- Closes the opening above two wheels on a low machine skate, so that hands and dropped chips stay out.
- Datum: chassis centre; heights from the floor.
- Opening: from the deck's edge at x = 178 to the chassis's side at x = 285, and y = ±190. The other side has the same opening, turned half round.
- Support, all at 138 mm: a ledge at x = 169 to 182, the side plate at x = 275 to 285, end plates at y = ±180 to 190.
- M4 threads in the end plates at x = 191 and 273, y = ±185.
- The treads' tops turn at 135 mm.
- A machine may hang over it at 165 mm.
- Load: a hand leaning on it. Damp workshop air.
- 600 a year.

A hand must not press the cover onto treads that turn 3 mm below it. All four edges are supported, and the free span between ledge and side plate is only 93 mm, so flat 1.5 mm DC01 sheet does without bends or ribs.

It is laser-cut to 106 x 380 mm. That leaves 0.5 mm beside the deck and 0.5 mm at the chassis's outer side, so paint and weld tolerance don't make it bind. The corners have a 1.5 mm radius.

Four 4.5 mm holes give the M4 screws 0.25 mm of play all round. They sit over the end plates, which hold the threads. Across the cover they lie 40.5 and 41.5 mm from its middle; the same piece, turned half round, fits the other opening. Left as the laser cuts them, the edges are sharp: they can cut a hand, and powder covers them thinly. So they are brushed to a 0.3 mm break all round before coating; the model notes the break but doesn't draw it. Powder coating then keeps the damp off.

The model, in build123d:

```python
"""Side cover. Its origin is the middle of its underside, which lies at x = 231.5, y = 0 and 138 mm above the floor."""

from build123d import *

PLATE = 10
HALF_W, HALF_L = 285, 190
DECK_W = 356
COVER_T, COVER_GAP = 1.5, 0.5
COVER_SCREW_X = (191, 273)
END_SCREW_Y = HALF_L - PLATE / 2
CUT = Mode.SUBTRACT
COVER_MID = (DECK_W / 2 + HALF_W) / 2
COVER_SCREWS = [(x, s * END_SCREW_Y) for x in COVER_SCREW_X for s in (-1, 1)]

with BuildPart() as p:
    with BuildSketch():
        RectangleRounded(HALF_W - DECK_W / 2 - 2 * COVER_GAP, 2 * HALF_L, 1.5)
        with Locations(*[(x - COVER_MID, y) for x, y in COVER_SCREWS]):
            Circle(4.5 / 2, mode=CUT)
    extrude(amount=COVER_T)  # all edges are brushed to a 0.3 mm break before coating; not drawn

result = p.part
```
